When a plug-on transmitter latches into an XLR shell, the distance from the shell's rim to its latch slot varies from maker to maker. This part fills the space between rim and transmitter, so that the joint looks closed and doesn't knock. Heights are from the shoulder it sits on.

- Shoulder: flat, 19.4 mm across.
- Neck it grips: 15.2 to 15.3 mm across.
- It goes on over a 15.8 mm nose with a key reaching 8.4 mm from the axis, and over the latch hook, which reaches 9 mm but can be pressed in.
- Ground fingers stand inside it, up to 8.2 mm from the axis at 3.4 mm height and 7.8 mm at 1.8 mm height; they must stay free to flex.
- Mating rim: flat, round a 16 mm bore. It rests 2.3 to 2.9 mm high, and dips to 1.8 mm while the hook catches.
- It should add no more than about 5 N to the push.
- Dry indoor use, 0 to 40 °C, thousands of matings.
- 50,000 a year.

A solid ring squeezed by more than a millimetre would be stiff, so I let a thin wall fold instead. The section is a stepped skin 0.6 mm thick, thinning to 0.5 mm at the step, and open toward the neck. Its base is 19.5 mm across; above 1.9 mm it steps in to an 18 mm lip that ends at 3.2 mm. The lip meets the rim in every shell, and at the lowest dip it has folded by 1.4 mm. I estimate 3 N for that in 40 Shore A, to be tested.

Silicone suits it: soft, and slow to take a set. The 15.1 mm bore is slightly smaller than the neck, so it grips without glue, and it stretches over nose, key and hook at assembly. The lip's inside is 16.8 mm across, which leaves the ground fingers 0.2 mm while the lip stands straight. At the lowest dip its top is down at 1.8 mm, where the fingers are 0.6 mm away. Folding may use that up: the hollow under the lip is only 1.1 mm deep, so it can't sink 1.4 mm upright but has to lean, and 24° inward moves the top of its 1.5 mm height by 0.6 mm. The test of the push must also show that the folded lip leaves the fingers free, before the mould is cut.

Compression moulding fits the shape. The mould parts at the flat seating face, and the soft ring is stripped off its core despite the undercut.

The model, in CadQuery:

```python
"""Rubber ring."""

import cadquery as cq

NECK_Z = 83.5
RING_D, RING_STEP_D, RING_STEP_Z, RING_TOP = 19.5, 18, 85.4, 86.7
RING_BORE, RING_WALL = 15.1, 0.6  # hollow and of 40 Shore A, so that the mating rim folds it down by 1.4 with about 3 N

step, top = RING_STEP_Z - NECK_Z, RING_TOP - NECK_Z
grip, outer, lip = RING_BORE / 2, RING_D / 2, RING_STEP_D / 2
points = [
    (grip, 0), (outer, 0), (outer, step), (lip, step), (lip, top),
    (lip - RING_WALL, top), (lip - RING_WALL, step - 0.2), (outer - RING_WALL, step - RING_WALL),
    (outer - RING_WALL, RING_WALL), (grip, RING_WALL),
]
ring = cq.Workplane("XZ").polyline(points).close().revolve(360, (0, 0), (0, 1))

for radius, corners in (
    (0.35, [points[2], points[4]]),
    (0.3, points[6:9]),
    (0.1, [points[0], points[1], points[3], points[5], points[9]]),
):
    ring = (
        ring.edges("%CIRCLE")
        .filter(lambda e: any(abs(e.radius() - r) < 1e-3 and abs(e.Center().z - z) < 1e-3 for r, z in corners))
        .fillet(radius)
    )

result = ring
```
